- Part of the front cover of a cutting head: an upright channel into which the left steering motor rises with its lift.
- Datum: head's middle, rails' seat plane, lower edge of the cover; distances outboard, forwards and up.
- Motor sleeve: 62 mm wide, its middle 83 mm outboard, its front 140 mm forwards. It rises to 155 mm and must not touch.
- Centre cover section: its side is 35 mm outboard and ends 113.5 mm forwards; its front is 165 mm forwards, and the fronts should be flush.
- Outer cover section: its front sheet, 79 mm forwards, begins 118 mm outboard.
- Roof: 276 mm up, with a tab that slopes down 14 mm over the front 9 mm.
- A 16 mm panel socket for the knife's lead sits in the front, 82.5 mm outboard and 238 mm up.
- The knife's driver box passes outside, its screw heads 128 mm outboard.
- Load: handling and the pull of one plug; seen by the customer.
- 150 a year.

One sheet can make the channel and its joint to the centre section, so it is laser cut from 1.52 mm 5052-H32 and bent three times. This alloy bends without cracking and welds well.

The channel runs from 47 to 118 mm outboard. Inside the sheet that leaves 3.5 mm on one side of the rising sleeve and 2.5 mm on the other, and outside it the driver box's screw heads have nearly 10 mm.

A 12 mm flange on the inboard side closes the gap to the centre section and meets its rear edge for welding. The outboard side runs back to 64 mm, 15 mm behind the outer section's front, so that sheet butts against a full wall. The flange is bent first, while the sheet is still flat, then both front corners with a 13.5 mm inside radius.

The top of the front is cut away along a slope, corners included, so that the roof's tab closes it. The socket's hole is 16.2 mm. Powder coating follows welding, which would burn it.

CAD program (CadQuery, mm):

```python
"""Left motor flute."""

import math
import cadquery as cq

SIDES = (-1, 1)
SHEET = 1.52  # thickness
COVER_Z = 346
COVER_TOP = 622
FLUTE_FRONT, FLUTE_R, MOTOR_FLUTE_X, MOTOR_FLUTE_BACK, CENTRE_X = -165, 13.5, (47, 118), -64, 35
WEB_Y = -115  # floor of the gaps between the flutes
BEVEL_D, BEVEL_H = 9, 14
CENTRE_LIP = 25
SOCKET_D = 16
SOCKET_PLAY = 0.2
SOCKET_Z = 584
SOCKET_X = sum(MOTOR_FLUTE_X) / 2


def bevel_corner(x, side, face, radius, z, slope):
    """The cutter that trims a flute's round corner along a bevel that rises from z at its front; the edge stays square to the sheet."""
    centre = cq.Vector(x, face + SHEET + radius, 0)
    sections = []
    for angle in range(0, 91, 10):
        a = math.radians(angle)
        out = cq.Vector(side * math.sin(a), -math.cos(a), 0)
        edge, far = z + slope * radius * (1 - math.cos(a)), z + 2 * CENTRE_LIP
        corners = ((radius - 1, edge), (radius + SHEET + 1, edge), (radius + SHEET + 1, far), (radius - 1, far))
        sections.append(cq.Wire.makePolygon([centre + out * r + cq.Vector(0, 0, h) for r, h in corners], close=True))
    return cq.Workplane(obj=cq.Solid.makeLoft(sections))


(x0, x1), r = MOTOR_FLUTE_X, FLUTE_R + SHEET

# the bent sheet
flute = (
    cq.Workplane("XY")
    .moveTo(CENTRE_X, WEB_Y)
    .lineTo(x0 - SHEET, WEB_Y)
    .tangentArcPoint((x0, WEB_Y - SHEET), relative=False)
    .lineTo(x0, FLUTE_FRONT + r)
    .tangentArcPoint((x0 + r, FLUTE_FRONT), relative=False)
    .lineTo(x1 - r, FLUTE_FRONT)
    .tangentArcPoint((x1, FLUTE_FRONT + r), relative=False)
    .lineTo(x1, MOTOR_FLUTE_BACK)
    .lineTo(x1 - SHEET, MOTOR_FLUTE_BACK)
    .lineTo(x1 - SHEET, FLUTE_FRONT + r)
    .tangentArcPoint((x1 - r, FLUTE_FRONT + SHEET), relative=False)
    .lineTo(x0 + r, FLUTE_FRONT + SHEET)
    .tangentArcPoint((x0 + SHEET, FLUTE_FRONT + r), relative=False)
    .lineTo(x0 + SHEET, WEB_Y - SHEET)
    .tangentArcPoint((x0 - SHEET, WEB_Y + SHEET), relative=False)
    .lineTo(CENTRE_X, WEB_Y + SHEET)
    .close()
    .extrude(COVER_TOP - COVER_Z)
)

# the bevelled top
z = COVER_TOP - BEVEL_H - COVER_Z
flute = flute.cut(
    cq.Workplane("XY", origin=(x0 + r, FLUTE_FRONT - 1, z))
    .box(x1 - x0 - 2 * r, SHEET + 2, 2 * BEVEL_H, centered=False)
)
for side in SIDES:
    x = x0 + r if side < 0 else x1 - r
    flute = flute.cut(bevel_corner(x, side, FLUTE_FRONT, FLUTE_R, z, BEVEL_H / BEVEL_D))

# the socket hole
flute = flute.cut(
    cq.Workplane("XZ", origin=(SOCKET_X, FLUTE_FRONT, SOCKET_Z - COVER_Z))
    .circle((SOCKET_D + SOCKET_PLAY) / 2)
    .extrude(-SHEET)
)

# the left-hand piece is the mirror image of the right
result = flute.mirror("YZ")
```
